A welding robot arm needs a base between its round foot and a shop stand. From the centre of the foot, the stand has four M8 threads at ±99.5 and ±114.5 mm on a top of 260 × 290 mm; the foot is 150 mm across, with four M8 screws on a 132 mm circle at 45° to the sides, reaching 13 mm below its underside, and two 6 mm dowels reaching 8 mm below it at x = ±65.2, y = −10 mm. The drives can tip the foot with 204 N·m and twist it with as much; the shop is dusty and catches spatter, and 800 are needed a year.

The foot's screws set the thickness. They reach 13 mm down, so a 15 mm plate takes them in tapped through holes and nothing touches the stand.

Tipping at 204 N·m loads a foot screw with up to 204 / 0.132 = 1.5 kN. Between foot screws and stand screws the plate bends with about 60 N·m; across the section through two tapped holes that is only 8 MPa. S235 is ample.

The outline is 225 × 255 mm with 3 mm corners. It leaves 13 mm from each stand hole's centre to the edges, so a 13 mm screw head stays well inside. These holes are 9 mm, for play on the stand's threads.

The outline is cut by laser. The holes are drilled in a jig, and the dowels' two are reamed for a press fit: 5.98 mm for 6 mm pins. Paint keeps off rust.

The part in CadQuery (millimetres):

```python
"""Pedestal plate."""

import math
import cadquery as cq

DOWEL_PRESS = 0.02
PEDESTAL = (225, 255, 15)
PEDESTAL_HOLE, PEDESTAL_EDGE, PEDESTAL_CORNER = 9, 13, 3
FOOT_BOLT = 8
FOOT_CIRCLE = 66
FOOT_DOWEL = 6
FOOT_DOWEL_OFF = 10
FOOT_DOWELS = [(side * math.sqrt(FOOT_CIRCLE**2 - FOOT_DOWEL_OFF**2), -FOOT_DOWEL_OFF) for side in (1, -1)]

plate = (
    cq.Workplane("XY")
    .box(*PEDESTAL, centered=(True, True, False))
    .edges("|Z")
    .fillet(PEDESTAL_CORNER)
)
top = plate.workplane(offset=PEDESTAL[2], origin=(0, 0, 0)) if False else cq.Workplane("XY")
holes = (
    top.rarray(PEDESTAL[0] - 2 * PEDESTAL_EDGE, PEDESTAL[1] - 2 * PEDESTAL_EDGE, 2, 2)
    .circle(PEDESTAL_HOLE / 2)
    .extrude(PEDESTAL[2])
)
bolts = (
    cq.Workplane("XY")
    .polarArray(FOOT_CIRCLE, 45, 360, 4)
    .circle(FOOT_BOLT / 2)
    .extrude(PEDESTAL[2])
)
dowels = (
    cq.Workplane("XY")
    .pushPoints(FOOT_DOWELS)
    .circle((FOOT_DOWEL - DOWEL_PRESS) / 2)
    .extrude(PEDESTAL[2])
)

result = plate.cut(holes).cut(bolts).cut(dowels)
```
